- Job: close the far end of a linear axis and support the screw's tail, which must be free to grow 0.3 mm lengthways.
- Datum: the profile's end face and the screw axis; "inside" means into the profile.
- Bearing on the tail: 19 mm outside, 6 wide, from 4 mm inside to 2 mm outside the datum. The 6 mm tail ends 4.5 mm outside.
- Profile: 60 wide, 40 below to 20 above the axis; M4 ports at ±24, 12.5 above and 26 below; two 3 mm dowels at ±23, 36 below, standing out 4 mm.
- Top slot 26.2 wide: a strip clamp, 40 wide and bowed 7 mm outward, needs two M2 threads at ±10.8, 2 mm inside, 20 above the axis.
- A rubber buffer, 24 mm outside and 18 inside, strikes 5 mm inside with 300 N.
- Yearly need: 5,000.

The bearing only guides the tail, so the cap can be thin: 8.5 mm, with a 5 mm boss inward that takes the buffer. I die-cast it in A380. Pockets 5.5 mm deep leave a 3 mm face and 3 mm side walls, which fill evenly. Three places are much thinner: 1.2 mm behind the middle of the clamp's bow, 1.2 mm between the floors of the M4 screw seats and the pockets beside them, and about 1 mm between these seats and the cap's sides. The first castings must be checked there for cold shuts.

The M4 screw seats and holes are cast to size, as the dowels do the locating and the screws only clamp. The seating rim, the dowel hole and slot, and the 19 mm bearing seat are cut in one set-up, so re-clamping adds no error between them.

The seat is 8.5 mm deep for a 6 mm bearing that starts 1 mm inside its mouth. That leaves 1.5 mm behind the bearing, five times the growth. The core goes 2 mm deeper to clear the tail, and 3 mm of wall keeps the end closed. Two ears reach into the slot and take the clamp's M2 screws.

CAD program (build123d, mm):

```python
"""End cap."""

from math import radians, tan
from build123d import *

AXIS_HEIGHT = 40
LEAD_IN = 0.3
DRAFT = 1.5
CORE_DRAFT = 2
CAST_STOCK = 0.3
ROOT_R = 0.7
DRILL_POINT = 118
CLEARANCE = {2: 2.4, 3: 3.4, 4: 4.5}
PROFILE_W = 60
BOTTOM = -AXIS_HEIGHT
TOP = BOTTOM + PROFILE_W
SLOT_W = 26.2
PIN_D = 3
PIN_X = 23
PIN_Z = -36
PIN_PLAY = 0.02
PIN_SLOT = 0.6
PIN_REACH = 4.5
CAP_PINS = [(side * PIN_X, PIN_Z) for side in (-1, 1)]
REAM_STOCK, REAM_RUN_OUT = 0.2, 0.6
CAP_W, CAP_H, CAP_R, CAP_DRAFT, CAP_EDGE = 59, 69, 1.8, 1.2, 0.3
CAP_Z = BOTTOM + 0.5 + CAP_H / 2
END_CAP_T = 8.5
CAP_SCREW_X, CAP_SCREW_ROWS = 24, (12.5, -26)
CAP_SCREWS = [(side * CAP_SCREW_X, z) for z in CAP_SCREW_ROWS for side in (-1, 1)]
CAP_SEAT_D, CAP_SEAT_DEPTH = 8.5, 3.3
CAP_WALL = 3
POCKET_R = 1.4
END_POCKET_DEPTH = 5.5
POCKET_X, POCKET_FOOT = CAP_W / 2 - CAP_WALL, CAP_Z - CAP_H / 2 + CAP_WALL
FIELD_W, FIELD_FOOT, FIELD_R, FIELD_DEPTH = 40, -26.5, 2, 0.3  # left as cast, below the milled rim that seats on the profile
PIN_CORE_D = 2.5
END_PINS = [(0, 15.8, 4, END_POCKET_DEPTH)]
END_POCKETS = [
    [(1.2, POCKET_FOOT), (19, POCKET_FOOT), (19, -31), (1.2, -31)],
    [(5.5, -28.5), (19, -28.5), (19, -23), (9, -12), (1.2, -13.5), (1.2, -24.5), (5.5, -24.5)],
    [(21, -21), (POCKET_X, -21), (POCKET_X, 7.5), (12.5, 7.5), (13.5, 0), (11, -10)],
    [(10, 10), (19, 10), (19, 14.5), (3, 14.5)],
]
END_BOSS_L = 5
END_BOSS_D = 26
FLOAT_SEAT_DEPTH = 8.5
EAR_W, EAR_T, EAR_L, CAP_PLAY = 4.8, 4.8, 5, 0.3  # two ears enter the profile's slot and take the clamp screws
EAR_X = SLOT_W / 2 - CAP_PLAY - EAR_W / 2
CLAMP_W = 40
CLAMP_NOSE = 7
CLAMP_R = (CLAMP_W**2 / 4 + CLAMP_NOSE**2) / (2 * CLAMP_NOSE)
CLAMP_SCREW_X = 10.8
CLAMP_SCREW_Y = 2
CLAMP_SCREWS = [(side * CLAMP_SCREW_X, CLAMP_SCREW_Y) for side in (-1, 1)]
FLOAT_BEARING = (6, 19, 6)
UPRIGHT = (Align.CENTER, Align.CENTER, Align.MIN)
HANGING = (Align.CENTER, Align.CENTER, Align.MAX)


def slope(length, degrees):
    return length * tan(radians(degrees))


def outline(corners, plane=Plane.XY):
    """A polygon through (u, v) or (u, v, corner radius)."""
    with BuildSketch(plane) as sketch:
        with BuildLine():
            FilletPolyline([c[:2] for c in corners], radius=[c[2] if len(c) > 2 else 0 for c in corners], close=True)
        make_face()
    return sketch.sketch


def oblong(plane, centre, width, height, radius=0):
    u, v = centre
    return outline([(u + i * width / 2, v + k * height / 2, radius) for i, k in ((-1, -1), (1, -1), (1, 1), (-1, 1))], plane)


def drafted(sketch, length, degrees, both=False):
    """An extrusion that narrows by degrees of draft, or widens if these are negative."""
    base = Plane(sketch.faces()[0])
    base = base if length > 0 else -base
    with BuildPart() as prisms:
        for face in sketch.faces():
            with BuildPart() as prism:
                extrude(face, abs(length), dir=base.z_dir)
                draft([f for f in prism.faces() if abs(f.normal_at().dot(base.z_dir)) < 0.5], base, degrees)
        if both:
            mirror(about=base)
    return prisms.part


def turned(corners):
    """The half section (radius, z) of a round piece."""
    return outline(corners, Plane.XZ)


def drilled(steps, mouth=0.0, point=True):
    """A hole down from z = 0 through steps of (diameter, depth), with a countersunk mouth and the drill's point."""
    corners, top = [(0, 0)], 0
    if mouth:
        corners.append((steps[0][0] / 2 + mouth, 0))
        top = mouth
    for d, depth in steps:
        corners += [(d / 2, -top), (d / 2, -depth)]
        top = depth
    corners.append((0, -top - (slope(steps[-1][0] / 2, 90 - DRILL_POINT / 2) if point else 0)))
    with BuildPart() as hole:
        revolve(turned(corners), Axis.Z)
    return hole.part


def reamed(d, depth):
    """A blind hole for a dowel, reamed to depth. The narrower drilled hole runs on a little deeper."""
    return drilled([(d, depth), (round(d - REAM_STOCK, 1), depth + REAM_RUN_OUT)], mouth=LEAD_IN)


def cap_pockets(pockets, depth):
    """Cored pockets in a cap's inner face, from those of its right half."""
    with BuildPart() as cores:
        for corners in pockets:
            add(drafted(outline([(x, z, POCKET_R) for x, z in corners], Plane.XZ.offset(-CAST_STOCK)), depth + CAST_STOCK, CORE_DRAFT))
        fillet(cores.edges().group_by(Axis.Y)[0], ROOT_R)
        mirror(about=Plane.YZ)
    return cores.part


def clamp_recess():
    with BuildPart() as recess:
        with BuildSketch(Plane((0, -FIELD_DEPTH, TOP)).rotated((-CORE_DRAFT, 0, 0))):
            with Locations((0, CLAMP_R - CLAMP_NOSE + FIELD_DEPTH)):
                Circle(CLAMP_R + CAP_PLAY)
        extrude(amount=CAP_H / 4, dir=(0, 0, 1))
    return recess.part


def ear_threads():
    return [Pos(x, y, TOP) * drilled([(2, EAR_T)], mouth=0.1) for x, y in CLAMP_SCREWS]


def cap_field():
    return oblong(Plane.XZ.offset(FIELD_DEPTH), (0, FIELD_FOOT + CAP_H / 2), FIELD_W, CAP_H, FIELD_R)


def cap_casting(thickness, boss_d, boss_l, pockets, pocket_depth, pins):
    """The casting, still without the bearing's core and the screw holes. The rim that seats on the profile is milled to y = 0, the body lies toward -y."""
    rim, field = Plane.XZ.offset(-CAST_STOCK), Plane.XZ.offset(FIELD_DEPTH)
    with BuildPart() as ears:
        for side in (-1, 1):
            add(drafted(oblong(field, (side * EAR_X, TOP), EAR_W, 2 * EAR_T, ROOT_R), -EAR_L - FIELD_DEPTH, CORE_DRAFT))
        split(bisect_by=Plane.XY.offset(TOP), keep=Keep.BOTTOM)
    with BuildPart() as cap:
        add(drafted(oblong(rim, (0, CAP_Z), CAP_W, CAP_H, CAP_R), thickness + CAST_STOCK, CAP_DRAFT))
        add(drafted(cap_field(), -FIELD_DEPTH - CAST_STOCK, -CORE_DRAFT), mode=Mode.SUBTRACT)
        add(cap_pockets(pockets, pocket_depth), mode=Mode.SUBTRACT)
        for x, z, d, depth in [*pins, (PIN_X, PIN_Z, PIN_CORE_D, PIN_REACH)]:
            with Locations(rim):
                with Locations((-x, z), (x, z)):
                    Cone(d / 2, d / 2 - slope(depth + CAST_STOCK, CORE_DRAFT), depth + CAST_STOCK, align=UPRIGHT, mode=Mode.SUBTRACT)
        # bowed recess for the strip clamp, and the ears that it is screwed to
        add(clamp_recess(), mode=Mode.SUBTRACT)
        add(ears.part)
        # bearing boss, which is also the end stop
        with Locations(-field):
            Cone(boss_d / 2, boss_d / 2 - slope(boss_l + FIELD_DEPTH, DRAFT), boss_l + FIELD_DEPTH, align=UPRIGHT)
    return cap.part


def cap_seat_cuts():
    """What is machined off a cap to seat it: the stock on its rim, and the hole and the slot for the dowels."""
    with BuildPart() as stock:
        with BuildSketch(Plane.XZ):
            with Locations((0, CAP_Z)):
                Rectangle(CAP_W + 2, CAP_H + 2)
                Rectangle(FIELD_W - 2 * FIELD_R - 2, CAP_H + 2, mode=Mode.SUBTRACT)
            with Locations((0, FIELD_FOOT + 1)):
                Rectangle(CAP_W, CAP_H / 2, align=(Align.CENTER, Align.MAX))
        extrude(amount=-2 * CAST_STOCK)
    seat, width = Plane.XZ.rotated((0, 0, 180)), PIN_D + PIN_PLAY
    with BuildPart() as slot:
        with BuildSketch(seat):
            with Locations(CAP_PINS[1]):
                SlotCenterToCenter(PIN_SLOT, width)
        extrude(amount=-PIN_REACH)
    with BuildPart() as lead_in:
        with BuildSketch(seat.offset(-LEAD_IN)):
            with Locations(CAP_PINS[1]):
                SlotCenterToCenter(PIN_SLOT, width)
        extrude(amount=LEAD_IN, taper=-45)
    return [stock.part, slot.part, lead_in.part, seat * Pos(*CAP_PINS[0]) * reamed(width, PIN_REACH)]


def end_cap_casting():
    depth = END_BOSS_L + END_CAP_T - CAP_WALL
    with BuildPart() as cap:
        add(cap_casting(END_CAP_T, END_BOSS_D, END_BOSS_L, END_POCKETS, END_POCKET_DEPTH, END_PINS))
        chamfer(cap.faces().sort_by(Axis.Y)[0].outer_wire().edges(), CAP_EDGE)
        with Locations(Plane.ZX.offset(END_BOSS_L)):
            mouth = FLOAT_BEARING[1] / 2 - CAST_STOCK
            Cone(mouth - slope(depth, CORE_DRAFT), mouth, depth, align=HANGING, mode=Mode.SUBTRACT)
        # screw seats and holes are cast to size
        shank = END_CAP_T - CAP_SEAT_DEPTH
        with Locations(Plane.XZ.offset(shank)):
            with Locations(CAP_SCREWS):
                Cone(CAP_SEAT_D / 2 - slope(CAP_SEAT_DEPTH, 2 * CORE_DRAFT), CAP_SEAT_D / 2, CAP_SEAT_DEPTH, align=UPRIGHT, mode=Mode.SUBTRACT)
                Cone(CLEARANCE[4] / 2 + slope(shank + CAST_STOCK, CORE_DRAFT), CLEARANCE[4] / 2, shank + CAST_STOCK, align=HANGING, mode=Mode.SUBTRACT)
    return cap.part


with BuildPart() as cap:
    add(end_cap_casting())
    add(cap_seat_cuts(), mode=Mode.SUBTRACT)
    with Locations(Plane.ZX.offset(END_BOSS_L)):
        add(drilled([(FLOAT_BEARING[1], FLOAT_SEAT_DEPTH)], mouth=LEAD_IN, point=False), mode=Mode.SUBTRACT)
    add(ear_threads(), mode=Mode.SUBTRACT)

result = cap.part
```
